A motor's front bearing sits in an aluminium flange and needs something behind it that stops its outer ring from leaving the seat under 125 N. The ring is 35 mm outside and 21.9 mm inside, and stands 0.2 mm proud of the flange, which has four M2.5 threads at 90° on a 48 mm circle; the inner ring, 21.4 mm across, turns. At assembly a housing bored 54 mm slides over the fitted piece, and potting resin begins 4.5 mm behind the bearing's face, screw heads included. Yearly need: 1,500.

This is a flat ring, laser cut from 2 mm S355 sheet, tumbled and zinc plated; no feature needs a machining step. With screw heads 2 mm high it takes 4 mm of the 4.5 mm available, so a 3 mm sheet would push the heads into the resin.

The bore is 31 mm. It covers the bearing's outer ring by 2 mm all round and stays far from the turning inner ring. Since the bearing stands proud, the four screws pull the sheet onto it before the flange is touched. Each screw then carries about 125 / 4 = 31 N of the thrust.

The outside is 53.3 mm, 0.35 mm a side less than the housing's bore. The 2.9 mm screw holes let the ring sit 0.2 mm off centre, and the housing still passes with 0.15 mm to spare.

The part in CadQuery (millimetres):

```python
"""Bearing keeper."""

from math import cos, radians, sin
import cadquery as cq

CLEARANCE = {2.5: 2.9, 3: 3.4, 4: 4.5}
KEEPER_R, KEEPER_ANGLES, KEEPER_M = 24, (0, 90, 180, 270), 2.5
KEEPER_D = 53.3
KEEPER_BORE = 31
KEEPER_T = 2


def polar(radius, angle):
    return radius * cos(radians(angle)), radius * sin(radians(angle))


def ring(radius, angles, z=0):
    return [(*polar(radius, a), z) for a in angles]


keeper = (
    cq.Workplane("XY")
    .circle(KEEPER_D / 2)
    .circle(KEEPER_BORE / 2)
    .pushPoints(ring(KEEPER_R, KEEPER_ANGLES))
    .circle(CLEARANCE[KEEPER_M] / 2)
    .extrude(KEEPER_T)
)

result = keeper
```
